On its left side a quadcopter's fuselage widens to a hub that is open on top, and behind it an 8 mm air hole leads out of the wall. One part must cover the hub and shield that hole while letting warm air out.

Datum amid the rotors, on the frame's underside; x left, y to the tail, z up, in mm.
- The hub's top is at z 18. Its edge runs from (22, -70) by (30, -51), (56.5, -23) and (56.5, 23) to (22, 59.5).
- Air hole: in the wall x = 22, at y 66, z 10.
- Sockets in the hub, 8.2 across and 1 deep, at (29, -34.5) and (29, 38), with M3 screws from below.
- The top cover beside it reaches x 21.2, and x 21.5 at a boss at y 54.
- Propellers sweep above z 38; stay below z 35.
- It carries no load but wind. 150 a year.

With only wind to bear, the lid over the hub is a 1.4 mm shell, 1.2 mm in the wall along the top cover. It is powder printed in PA12, top down, so the side that shows is the smooth one. Sloping facets and an inner side that follows the frame's outline cost nothing extra in this process.

Two 7.4 mm bosses run down from the roof to z 17. They stand 1 mm deep in the hub's sockets and locate the part, and each takes a threaded insert for the screw from below.

Along the top cover runs a rail up to z 27.4. It starts at x 22.2, so 1 mm stays free between the two parts, 0.7 mm where the cover's boss stands beside the scoop, and either comes off alone.

Behind the hub the part continues as a scoop that reaches down the wall to z 0 and back to y 82, over the air hole. Its walls are 3.2 mm. Three slanted vents, 1.8 mm high, and an open underside let the air out. The upper two vents go through the wall only over their front 8 and 6 mm, and end blind toward the tail; the underside alone is wider than the air hole.

The part in CadQuery (millimetres):

```python
"""Left flank."""

import cadquery as cq

DEPTH = 18  # height of the hub's top
GAP = 0.2  # between prints that go into each other
LEAD_IN = 0.5
M3_CLEAR = 3.4
INSERT_D = 4
INSERT_L = 4
HALF_W, HALF_L, HUB_X = 22, 114, 56.5
HULL = [(HALF_W, -HALF_L), (HALF_W, -70), (30, -51), (HUB_X, -23), (HUB_X, 23), (HALF_W, 59.5), (HALF_W, HALF_L)]
FLANK_SCREWS = [(29, -34.5), (29, 38)]
BOSS_D = 7.4
BOSS_SINK = 1
FLANK = [(HALF_W, -74), (25, -66), (36, -43), (HUB_X, -16.5), (HUB_X, 17), (28, 44), (HALF_W, 44)]
FLANK_WALL, SCOOP_WALL, FLANK_TOP, RAIL_TOP, SCOOP_END = 1.4, 3.2, 25.6, 27.4, 82
VENTS = [((62, 7), (74, 16.5)), ((62, 2.5), (73, 11.5)), ((62, 12), (77, 20))]


def symmetric(half):
    return half + [(-x, y) for x, y in reversed(half)]


def prism(points, start, end, grow=0):
    """Extrudes a polygon, grown or shrunk, between two heights."""
    sketch = cq.Workplane("XY", origin=(0, 0, start)).polyline(points).close()
    if grow:
        sketch = sketch.offset2D(grow, "intersection")
    return sketch.extrude(end - start)


def block(xs, ys, zs):
    size = [b - a for a, b in (xs, ys, zs)]
    return cq.Workplane("XY").box(*size, centered=False).translate((xs[0], ys[0], zs[0]))


def rounds(places, d, start, end):
    """Round bosses between two heights."""
    return cq.Workplane("XY", origin=(0, 0, start)).pushPoints(places).circle(d / 2).extrude(end - start)


def facet(body, a, b, c, inset=0):
    """Cuts away all that lies outside the plane through three points, anticlockwise from outside."""
    a, b, c = cq.Vector(*a), cq.Vector(*b), cq.Vector(*c)
    normal = (b - a).cross(c - a).normalized()
    plane = cq.Plane(origin=a - normal * inset, normal=normal)
    return body.cut(cq.Workplane(plane).rect(400, 400).extrude(200))


def flank_wing(inset=0):
    wing = prism(FLANK, DEPTH, RAIL_TOP, grow=-inset)
    wing = facet(wing, (28, 0, FLANK_TOP), (HUB_X, 0, 24), (HUB_X, 1, 24), inset)
    return facet(wing, (HUB_X, -13, 24), (27, -37, FLANK_TOP), (36, -43, 21), inset)


def flank_scoop(inset=0):
    scoop = block((HALF_W - inset, 40), (34 + inset, SCOOP_END - inset), (-inset, FLANK_TOP - inset))
    scoop = facet(scoop, (23.6, 80, 21), (32, 42, 20), (32.5, 63, 0), inset)
    scoop = facet(scoop, (23.6, 80, 23), (26, 44, FLANK_TOP), (32, 42, 20), inset)
    return facet(scoop, (32.5, 66, 0), (23.6, SCOOP_END, 0), (23.6, SCOOP_END, 21), inset)


def flank_rail():
    rail = [(HALF_W, DEPTH), (HALF_W, RAIL_TOP), (HALF_W + 1.2, RAIL_TOP), (HALF_W + 4.6, FLANK_TOP - 0.6), (HALF_W + 4.6, DEPTH)]
    nose = [(HALF_W, DEPTH), (HALF_W, 24), (HALF_W + 0.6, 24), (HALF_W + 1.2, 22), (HALF_W + 1.2, DEPTH)]
    sections = [
        cq.Wire.makePolygon([cq.Vector(x, y, z) for x, z in section], close=True)
        for y, section in ((FLANK[0][1], nose), (-40, rail), (FLANK[-1][1], rail))
    ]
    return cq.Workplane(obj=cq.Solid.makeLoft(sections, True))


def insert_hole(mouth, end, length=INSERT_L, lead=0.3):
    """The insert stops on a step, and the screw's tip and the melt go on past it."""
    profile = [
        (0, mouth),
        (INSERT_D / 2 + lead, mouth),
        (INSERT_D / 2, mouth + lead),
        (INSERT_D / 2, mouth + length),
        (M3_CLEAR / 2, mouth + length),
        (M3_CLEAR / 2, end),
        (0, end),
    ]
    return cq.Workplane("XZ").polyline(profile).close().revolve(360, (0, 0, 0), (0, 1, 0))


def make_flank_left():
    """The lid of the hub, with a rail along the cover and a vented scoop behind."""
    # the bosses run up into the roof
    roots = rounds(FLANK_SCREWS, BOSS_D, 23, RAIL_TOP).intersect(flank_wing(FLANK_WALL / 2))
    flank = (
        flank_scoop()
        .cut(flank_scoop(SCOOP_WALL))
        .cut(prism(symmetric(HULL), -1, DEPTH, grow=GAP))
        .union(flank_wing())
        .union(flank_rail())
        .cut(flank_wing(FLANK_WALL))
    )
    for a, b in VENTS:
        vent = [a, b, (b[0], b[1] + 1.8), (a[0], a[1] + 1.8)]
        flank = flank.cut(cq.Workplane("YZ", origin=(HALF_W + 2, 0, 0)).polyline(vent).close().extrude(38 - HALF_W))
    flank = flank.cut(block((HALF_W - 5, HALF_W + GAP), (-100, 100), (-10, 40)))
    bosses = rounds(FLANK_SCREWS, BOSS_D, DEPTH - BOSS_SINK, 24).faces("<Z").edges().chamfer(LEAD_IN)
    flank = flank.union(roots).union(bosses)
    for x, y in FLANK_SCREWS:
        flank = flank.cut(insert_hole(DEPTH - BOSS_SINK, DEPTH + 5.3).translate((x, y, 0)))
    return flank


result = make_flank_left()
```
